When a vacuum bottle breaks current, metal vapour flies from its contacts. A shield must catch it before it coats the ceramic wall and makes that conduct. The datum is the underside of the upper end cap; z runs down, in mm.

- The shield hangs from the cap, which is 61.2 wide inside. A 29.9 collar passes through it on the axis.
- Contacts are 42 in diameter. Open, the moving one's face is at z 69; the fixed one lies from z 77 to 83.
- The ceramic's bore is 66, from z 9 to 105.
- A cup on the fixed end, 60 in diameter, has its rim at z 101.
- The shield has the moving contact's potential. It may come no nearer to fixed-end metal than the 8 mm contact gap.
- The bottle is brazed in vacuum and stays sealed; faults reach 8.7 kA.
- Three bottles a contactor: 1,200 a year.

Two limits almost settle the diameter. The cap admits 61.2 mm, and 8 mm round a 42 mm contact asks for 58 inside. A cup 60 mm outside, of 0.91 mm sheet, is 58.2 inside, and so keeps 8.1 mm from the fixed contact.

Its depth of 92 mm brings the rim 9 mm past the fixed contact's back, so vapour leaving the gap sideways meets copper first. From the rim to the cup on the fixed end 9 mm remain, again more than the contact gap.

The rim is rolled in to a 52 mm mouth. A cut edge facing the other end would concentrate the field there.

Oxygen-free copper gives off little gas in the sealed bottle and spreads the arc's heat. It is soft enough to spin in two stages, with an anneal between them. The 30 mm hole fits the collar with 0.05 mm a side, a gap that braze fills.

The model, in OpenSCAD:

```openscad
// Arc shield. Hangs from the upper end cap, at the potential of all that moves inside it, and reaches down past the contacts.

$fn = 96;

ARC_SHIELD_D = 60;
ARC_SHIELD_H = 92;
SHIELD_T = 0.91;
SHIELD_MOUTH = 52;
SHIELD_R = 2;
BELLOWS_BORE = 30;

eps = 0.01;

// A rectangle about the axis, from z = 0 up, grown by radius from the centres of the shield's bends.
module bend_outline(diameter, height, radius) {
    inset = SHIELD_R + SHIELD_T;
    offset(r = radius)
        translate([-diameter / 2 + inset, inset])
            square([diameter - 2 * inset, height - 2 * inset]);
}

// Radius and z of a shield's wall; its rim is rolled in to a mouth, so that no cut edge faces the bottle's other end.
module shield_section(hole, diameter, height, mouth) {
    difference() {
        bend_outline(diameter, height, SHIELD_R + SHIELD_T);
        bend_outline(diameter, height, SHIELD_R);

        // hole
        translate([-diameter / 2 - eps, -eps])
            square([diameter / 2 + hole / 2 + eps, height + 2 * eps]);

        // mouth
        translate([0, height / 2])
            square([mouth / 2, height / 2 + eps]);
    }
}

rotate_extrude()
    shield_section(BELLOWS_BORE, ARC_SHIELD_D, ARC_SHIELD_H, SHIELD_MOUTH);
```
